This is the upper half of a toy quadcopter's body. Datum: seam z = 0, centre line, nose toward -y; mm.

- Lower shell: same outline, 91 wide at y -35, 74 at y 40; lip 0.63 high, 0.48 inside it. Six sockets, 4.4 across, floors at z 8, at (±29, -82), (±23, -10), (±25, 74); 2 x 8 tapping screws come from below.
- Four arms, 16 wide, 36° from x, pivot at (±61.1, ±78.9) and fold 120° toward the waist. Eyes: bore 5.6, top z 7; lower posts end at z 3.6, and a 2 x 14 tapping screw comes up through each, to z 8.1. Stop both ends of the swing.
- Button: 13.4 across at (0, -60), flange 15.6 across, notched 1.6 wide at +y, its top at z 21.8.
- Nose: sensor barrel 6 across at z 7; two lenses 20.7 x 6.8 on the slanted faces, from the seam up.
- Battery top at z -0.3, y 0 to 98: keep it down.
- No screws visible above; lightest possible; 100,000 a year.

Mass and volume point to moulded ABS with 0.9 mm walls. All inner features hang from the roof along the pull, so the mould needs no slides.

Six bosses, 4.2 mm at the tip, enter the lower shell's sockets and take the screws blind, so none shows on top. Over each pivot a short post, 5.4 mm across, drops into the arm's eye and meets the lower post at z 3.6; it takes that post's screw, blind too. Its shoulder stops 0.2 mm above the eye, so the arm turns freely. The slot in each stub is cut to the arm's swing, and its two ends are the stops.

Two ribs at y 32 and 80 end 0.3 mm above the battery and keep it down. A sleeve guides the button and ends 0.5 mm above its flange, so the shell never holds the switch pressed. The sensor's hole is open to the seam, which lets the shell come straight down over the barrel. Five slots open the roof near the tail; the nose scoop is blind.

CAD program (build123d, mm):

```python
"""Top shell."""

import math
from functools import cache
from build123d import *

def both_sides(half):
    """A symmetric outline from its right half."""
    return [*half, *((-x, *rest) for x, *rest in reversed(half) if x)]


def both_flanks(half):
    """An outline that is symmetric about X, from its half at -y."""
    return [*half, *((x, -y, *rest) for x, y, *rest in reversed(half) if y)]


def oblong(x0, x1, y0, y1, radius=0):
    return [(x0, y0, radius), (x1, y0, radius), (x1, y1, radius), (x0, y1, radius)]


def pairs(*spots):
    """Each spot on the right and on the left."""
    return [(side * x, y) for x, y in spots for side in (1, -1)]


def polar(radius, angle, centre=(0, 0)):
    return centre[0] + radius * math.cos(math.radians(angle)), centre[1] + radius * math.sin(math.radians(angle))


WALL = 0.9
LIP_PLAY, LIP_SHARE = 0.06, 0.7         # between the lip of one half shell and the rebate of the other; the lip's height in walls
DRAFT = 0.6
SLOPE = math.tan(math.radians(DRAFT))
ROTOR_X, ROTOR_Y, ARM_ANGLE = 108, 113, 36
CORNERS = {"front right": (1, -1), "front left": (-1, -1), "rear left": (-1, 1), "rear right": (1, 1)}
HEAD = both_sides([(18.7, -110, 2), (39, -93.3, 2), (45.6, -35, 3), (38.8, -26.5, 20), (20, -17.2)])
WAIST = both_sides([(32.2, -30), (28.6, 45)])
HIPS = both_sides([(20, 30), (37, 35.5, 4), (35, 89.5, 20), (0, 100.7, 62)])
UPPER_SIDES = [(0, 0), (0.9, 32)]
WAIST_FACETS = [(0, 0), (0.1, 9), (21.7, 29)]
ROOF = [(-118, 20.5, 10.5, 3.5), (-101, 20.5, 17.3, 6.5), (-84, 20.7, 21.9, 9.5), (-60, 21, 25.1, 13), (-30, 22.8, 26, 15),
        (10, 23, 26, 15), (48, 22.5, 25.4, 12), (76, 22, 23.5, 9.5), (104, 22, 18.5, 6)]      # y, crease x, crown z, eave z
ROOF_HALF, ROOF_CAMBER, SHOULDER_BULGE = 47, 0.7, 1.8
SCOOP, SCOOP_FLOOR = oblong(-16.5, 16.5, -99, -83.5, 4), 18.5
SCOOP_TEETH, SCOOP_PITCH = 11, 2.7
VENT, VENT_FLOOR = both_sides([(8, 52.5), (6.2, 67)]), 22.6
VENT_SLOTS, VENT_PITCH = 5, 2.2
TAIL_DECK = both_sides([(21.3, 53.5), (21, 90, 2), (0, 96.5, 60)])
TAIL_SPINE = both_sides([(10.3, 52.8), (8.6, 67.5), (8.3, 94.5)])
TAIL_STUDS, TAIL_STUD_D = pairs((15.3, 76.3)), 10.4
GILL_YS, GILL_X = (14.5, 24), 23
ACCENT_RIM = [(21.9, -101.5, 1.5), (36, -88.8, 3), (35.4, -59.5, 3.4), (28.6, -59.5, 3.6), (22.4, -80, 50)]
ACCENT = [(-98.5, 23.4, 24.8), (-96, 23.3, 27.2), (-92, 23.4, 31), (-86, 23.7, 34.2), (-78, 24.8, 34.4), (-70, 26.9, 34.2), (-64, 29.2, 34), (-61.5, 31, 33)]      # y, from x, to x
ACCENT_HEIGHT = 1.6
FUSELAGE = (HEAD, WAIST, HIPS)
SHELL_SCREWS, SHELL_JOINT_Z = pairs((29, -82), (23, -10), (25, 74)), 8
BAY_RIB_YS, BAY_RIB_HALF = (32, 80), 5      # they keep the battery down
BUTTON_Y = -60
BUTTON_D = 13.4
BUTTON_STOP = 21.8
NOSE_Y = HEAD[0][1]
EYE_Z = 7
EYE_D = 6
LENS_LONG = 21
LENS_HIGH = 7
ELBOW, FOLD = -58, 120
STUB = both_flanks([(-105, -15), (-51, -13.2, 1), (-46, -7, 1)])
STUB_TOP_Z = 11
STUB_TOP = [(0, 0), (0.25, 8.5), (1.9, STUB_TOP_Z)]
ARM_HALF = 8
ARM_TOP_Z = 7
ARM_PLAY = 0.2
ARM_LEAN = 0.025                        # draft of the flanks, which bear on the ends of the stub's slot
POST_D = 5.4
POST_JOINT_Z = 3.6
HUB_D = 7.8
KEY_FLOAT = 0.5                         # play over a key's flange, so that no shell holds a switch down
MEDIUM = 2
PILOT = 0.8


def shifted(a, b, c, by):
    """Corner b of the run a, b, c, with both its sides moved to the left."""
    u, v = Vector(b[0] - a[0], b[1] - a[1]).normalized(), Vector(c[0] - b[0], c[1] - b[1]).normalized()
    return Vector(b[0], b[1]) + Vector(-u.Y - v.Y, u.X + v.X) * (by / (1 + u.dot(v))), u, v


def outline(corners, z=0.0, inset=0.0):
    """The sketch of an outline at height z, drawn in by inset."""
    runs = []
    for a, b, c in zip(corners[-1:] + corners[:-1], corners, corners[1:] + corners[:1]):
        corner, u, v = shifted(a, b, c, inset)
        corner += Vector(0, 0, z)
        if len(b) < 3 or not b[2]:
            runs.append([corner])
            continue
        turn = math.atan2(u.cross(v).Z, u.dot(v))
        radius, half = max(b[2] - inset * math.copysign(1, turn), 0.3), abs(turn) / 2
        reach = radius * math.tan(half)
        runs.append([corner - u * reach, corner + (v - u).normalized() * radius * (1 / math.cos(half) - 1), corner + v * reach])
    edges = []
    for run, following in zip(runs, runs[1:] + runs[:1]):
        edges += [Edge.make_three_point_arc(*run)] if len(run) == 3 else []
        edges += [Edge.make_line(run[-1], following[0])] if (run[-1] - following[0]).length > 1e-6 else []
    return Face(Wire(edges))


def inner(profile, wall):
    """A profile moved inward by wall; it then starts a little before the rim, so that it opens the shell there."""
    if not wall:
        return profile
    way = math.copysign(1, profile[-1][1] - profile[0][1])
    run = [(i, way * z) for i, z in profile]
    run.append((run[-1][0] + 10, run[-1][1]))
    lean, past = (run[1][0] - run[0][0]) / (run[1][1] - run[0][1]), abs(wall)
    moved = [shifted(a, b, c, -wall)[0] for a, b, c in zip(run, run[1:], run[2:])]
    return [(run[0][0] + wall * math.hypot(1, lean) - past * lean, way * (run[0][1] - past)), *((p.X, way * p.Y) for p in moved)]


def tub(corners, profile, wall=0.0):
    """An outline lofted along a profile; with wall, the room inside it (less than 0: its skin outside)."""
    return Solid.make_loft([outline(corners, z, inset).outer_wire() for inset, z in inner(profile, wall)], ruled=True)


def rib(corners, root, tip):
    """A drafted block that has its outline at the tip and grows toward the root."""
    return tub(corners, [(-SLOPE * abs(tip - root), root), (0, tip)])


def seam_lip(corners, wall, way, play=0.0):
    """All inside the middle of a wall, from the seam on: left by the room, it is the lip of one half shell; with play, it cuts the other's rebate."""
    inset = (wall + LIP_PLAY) / 2 - play
    return tub(corners, [(inset, -0.2 * way), (inset + 0.03, way * (LIP_SHARE * wall + 2 * play))])


def prism(corners, z0, z1):
    return Solid.extrude(outline(corners, z0), (0, 0, z1 - z0))


def turned(profile, at=(0, 0), wall=0.0):
    """A profile of (radius, z) revolved about the upright at a spot; with wall, the room inside it."""
    run = [(-i, z) for i, z in inner([(-r, z) for r, z in profile], wall)]
    section = Face(Wire.make_polygon([(r, 0, z) for r, z in [(0, run[0][1]), *run, (0, run[-1][1])]]))
    return Pos(*at) * Solid.revolve(section, 360, Axis.Z)


def boss(at, d, root, tip):
    """A drafted post or core pin, d across at its tip."""
    return turned([(d / 2 + SLOPE * abs(tip - root), root), (d / 2, tip)], at)


def pin(at, d, z0, z1):
    return Solid.make_cylinder(d / 2, abs(z1 - z0), Plane((*at, min(z0, z1))))


def rod(start, way, d, length):
    return Solid.make_cylinder(d / 2, length, Plane(start, z_dir=way))


def pilot(at, screw, mouth, floor):
    """The pilot hole of a tapping screw, with its lead-in."""
    way, r = math.copysign(1, floor - mouth), screw * PILOT / 2 + 0.03
    return turned([(r + 0.25, mouth - 0.1 * way), (r, mouth + 0.3 * way), (r - SLOPE * abs(floor - mouth), floor)], at)


def heading(corner):
    sx, sy = CORNERS[corner]
    return math.degrees(math.atan2(sy * math.sin(math.radians(ARM_ANGLE)), sx * math.cos(math.radians(ARM_ANGLE))))


def fold_sense(corner):
    """1 if the arm folds anticlockwise. These corners carry the clockwise propellers."""
    return -CORNERS[corner][0] * CORNERS[corner][1]


def arm_place(corner):
    return Location((CORNERS[corner][0] * ROTOR_X, CORNERS[corner][1] * ROTOR_Y, 0), heading(corner))


def elbow_at(corner):
    return tuple((arm_place(corner) * Pos(ELBOW, 0)).position)[:2]


def lens_base(side):
    """The middle of a nose window, on the seam: z points up, y into the nose."""
    a, b = (Vector(side * x, y) for x, y, _ in HEAD[:2])
    return Plane((a + b) / 2, x_dir=(b - a) * side, z_dir=(0, 0, 1)).location


@cache
def roof(drop=0.0):
    """All that lies under the roof: a cambered spine and two rounded shoulders, lofted from nose to tail."""
    sections = []
    for y, crease, crown, eave in ROOF:
        top, knee, edge = crown - drop * 1.08, crown - ROOF_CAMBER - drop * 1.1, eave - drop * 1.5
        middle = ((crease + ROOF_HALF) / 2, (knee + edge) / 2 + SHOULDER_BULGE + drop * 0.1)
        shoulders = [Edge.make_three_point_arc((s * ROOF_HALF, y, edge), (s * middle[0], y, middle[1]), (s * crease, y, knee)) for s in (1, -1)]
        spine = Edge.make_three_point_arc((crease, y, knee), (0, y, top), (-crease, y, knee))
        floor = Wire.make_polygon([(-ROOF_HALF, y, edge), (-ROOF_HALF, y, -5), (ROOF_HALF, y, -5), (ROOF_HALF, y, edge)], close=False)
        sections.append(Wire([shoulders[0], spine, shoulders[1], *floor.edges()]))
    return Solid.make_loft(sections)


def roof_z(x, y):
    return max(point.Z for point, _ in roof().find_intersection_points(Axis((x, y, 0), (0, 0, 1))))


def facets(wall=0.0):
    return tub(oblong(-40, 40, -110, 110), WAIST_FACETS, wall)


def relief(shape, height, under=roof, depth=0.3):
    """What an upright shape leaves standing on the roof, so high."""
    return (shape & under(-height)) - under(depth)


@cache
def upper_body(wall=0.0):
    """The upper half of the fuselage with its stubs, as one solid; with wall, the room in it."""
    with BuildPart() as body:
        add(tub(WAIST, UPPER_SIDES, wall))
        add(facets(wall), mode=Mode.INTERSECT)
        add([tub(HEAD, UPPER_SIDES, wall), tub(HIPS, UPPER_SIDES, wall)])
        add(roof(wall), mode=Mode.INTERSECT)
        add([arm_place(corner) * tub(STUB, STUB_TOP, wall) for corner in CORNERS])
        add([tub(SCOOP, [(-0.3, 30), (0.2, SCOOP_FLOOR)], -wall), tub(VENT, [(-0.3, 30), (0.1, VENT_FLOOR)], -wall)], mode=Mode.SUBTRACT)
    return body.part


def shell_lips(play=0.0):
    """The lower shell's lip round fuselage and stubs; with play, the top shell's rebate."""
    return [*(seam_lip(plan, WALL, 1, play) for plan in FUSELAGE), *(arm_place(corner) * seam_lip(STUB, WALL, 1, play) for corner in CORNERS)]


def arm_slots(z):
    """The slot of each stub, from the seam to z. Its two ends stop the arm, open and folded."""
    slots, half = [], ARM_HALF + 0.03
    for corner in CORNERS:
        turn, centre = fold_sense(corner), (ELBOW, 0)
        edge = lambda angle, out, side: polar(half, angle + side * 90, polar(out, angle, centre))
        sweep = [edge(0, 6, -turn), edge(0, 20, -turn), polar(28, turn * FOLD / 2, centre), edge(turn * FOLD, 22, turn), edge(turn * FOLD, 6, turn), polar(6, turn * FOLD / 2, centre)]
        way = math.copysign(1, z)
        slots.append(arm_place(corner) * tub(sweep[::turn], [(-ARM_LEAN, -way), (ARM_LEAN * abs(z), z)]))
    return slots


def lens_windows(bottom=-1):
    return [lens_base(side) * rib(oblong(-LENS_LONG / 2, LENS_LONG / 2, -2, 1.6), bottom, LENS_HIGH) for side in (1, -1)]


def eye_hole():
    return rod((0, NOSE_Y - 2, EYE_Z), (0, 1, 0), EYE_D + 0.1, 3.6)


def eye_notch():
    """It is open to the seam, so that the top shell comes down over the obstacle sensor."""
    return eye_hole() + rib(oblong(-EYE_D / 2 - 0.06, EYE_D / 2 + 0.06, NOSE_Y - 1.9, NOSE_Y + 1.5), -1, EYE_Z)


def accent(side):
    """The polished blister on a shoulder."""
    sections = []
    for y, x0, x1 in ACCENT:
        a, b = Vector(side * x0, y, roof_z(x0, y) - 0.25), Vector(side * x1, y, roof_z(x1, y) - 0.25)
        x = (x0 + x1) / 2
        top = Vector(side * x, y, roof_z(x, y) + ACCENT_HEIGHT * (x1 - x0) / 10)
        sections.append(Wire([Edge.make_three_point_arc(a, top, b), *Wire.make_polygon([b, b - Vector(0, 0, 3), a - Vector(0, 0, 3), a], close=False).edges()]))
    return Solid.make_loft(sections)


def roof_details():
    """Tail deck, spine and studs, gills, shoulder accents, and the ridge and grille of the air scoop."""
    details = [relief(prism(TAIL_DECK, 5, 30) - prism(both_sides([(9.2, 50), (7.2, 68.2)]), 4, 31), 0.35),
               relief(prism(TAIL_SPINE, 5, 30) - prism(both_sides([(8.9, 50), (6.9, 67.9)]), 4, 31), 0.7, depth=0.35)]
    for side, at in zip((1, -1), TAIL_STUDS):
        top, r = roof_z(*at), TAIL_STUD_D / 2
        details.append(relief(pin(at, TAIL_STUD_D + 2.8, 5, 30) - pin(at, TAIL_STUD_D + 1.4, 4, 31), 0.7, depth=0.25))
        details.append(turned([(r + 0.1, top - 2), (r, top + 1), (r - 0.8, top + 1.6), (r - 3, top + 1.9)], at) - roof(0.2))
        gill = [(0, 0), (4.6, 3.4), (4.6, 4.6), (0, 1.2)]
        details += [relief(prism([(side * (GILL_X + dx), y + dy) for dx, dy in gill][::side], 12, 30), 0.35, facets) for y in GILL_YS]
        rim = [(side * x, y, radius) for x, y, radius in ACCENT_RIM][::side]
        details += [accent(side) - roof(0.35), relief(Solid.extrude(outline(rim, 5, -0.6), (0, 0, 25)) - Solid.extrude(outline(rim, 4, 0.2), (0, 0, 27)), 0.4)]
    front, back = SCOOP[0][1] + 2.5, SCOOP[2][1]
    ridge = Wire.make_polygon([(-13, back + 0.2, SCOOP_FLOOR - 0.1), (13, back + 0.2, SCOOP_FLOOR - 0.1), (0, back + 0.2, SCOOP_FLOOR + 0.6)])
    details.append(Solid.extrude(Face(ridge), (0, front - back, -0.2)))
    for x in (SCOOP_PITCH * (k - SCOOP_TEETH // 2) for k in range(SCOOP_TEETH)):
        details.append(prism(oblong(x - 0.65, x + 0.65, back - 1.8, back + 0.1), SCOOP_FLOOR - 0.3, SCOOP_FLOOR + 2.4))
    return details


def button_hole():
    return boss((0, BUTTON_Y), BUTTON_D + 0.5, 28, BUTTON_STOP - 0.5)


def key_rib(at, d, root, stop):
    """It enters the notch in the button's flange, and keeps the button from turning."""
    return Pos(*at) * rib(oblong(-0.55, 0.55, d / 2 + 0.45, d / 2 + 1.7), root, stop - 1)


ceiling, tip = STUB_TOP_Z - WALL / 2, POST_JOINT_Z
with BuildPart() as shell:
    add(upper_body())
    add([upper_body(WALL), *shell_lips(LIP_PLAY)], mode=Mode.SUBTRACT)
    add(roof_details())
    # Screw bosses, battery ribs, the button's sleeve and the upper ends of the pivot posts
    hanging = [boss(at, 4.2, 27, SHELL_JOINT_Z) - pilot(at, MEDIUM, SHELL_JOINT_Z, min(roof_z(*at) - 1.8, 19)) for at in SHELL_SCREWS]
    hanging = [post & facets(WALL / 2) if WAIST[0][1] < y < WAIST[1][1] else post for post, (_, y) in zip(hanging, SHELL_SCREWS)]
    hanging += [rib(oblong(-BAY_RIB_HALF, BAY_RIB_HALF, y - WALL / 2, y + WALL / 2), 27, 0) for y in BAY_RIB_YS]
    hanging += [boss((0, BUTTON_Y), BUTTON_D + 0.6 + 2 * WALL, 27, BUTTON_STOP + KEY_FLOAT), key_rib((0, BUTTON_Y), BUTTON_D, 27, BUTTON_STOP)]
    post = [(HUB_D / 2 + 0.1, ceiling), (HUB_D / 2, ARM_TOP_Z + ARM_PLAY), (POST_D / 2 + SLOPE * 4, ARM_TOP_Z + ARM_PLAY), (POST_D / 2, tip + 0.6), (POST_D / 2 - 0.6, tip)]
    posts = [turned(post, elbow_at(corner)) - pilot(elbow_at(corner), MEDIUM, tip, STUB_TOP_Z - WALL) for corner in CORNERS]
    add([*(feature & roof(WALL / 2) for feature in hanging), *posts])
    # Openings
    vents = [prism(oblong(x - 0.55, x + 0.55, VENT[0][1] + 1, VENT[1][1] - 1), 20, 24) for x in (VENT_PITCH * (k - VENT_SLOTS // 2) for k in range(VENT_SLOTS))]
    add([*arm_slots(ARM_TOP_Z + 0.3), *lens_windows(), eye_notch(), *vents, button_hole()], mode=Mode.SUBTRACT)

result = shell.part
```
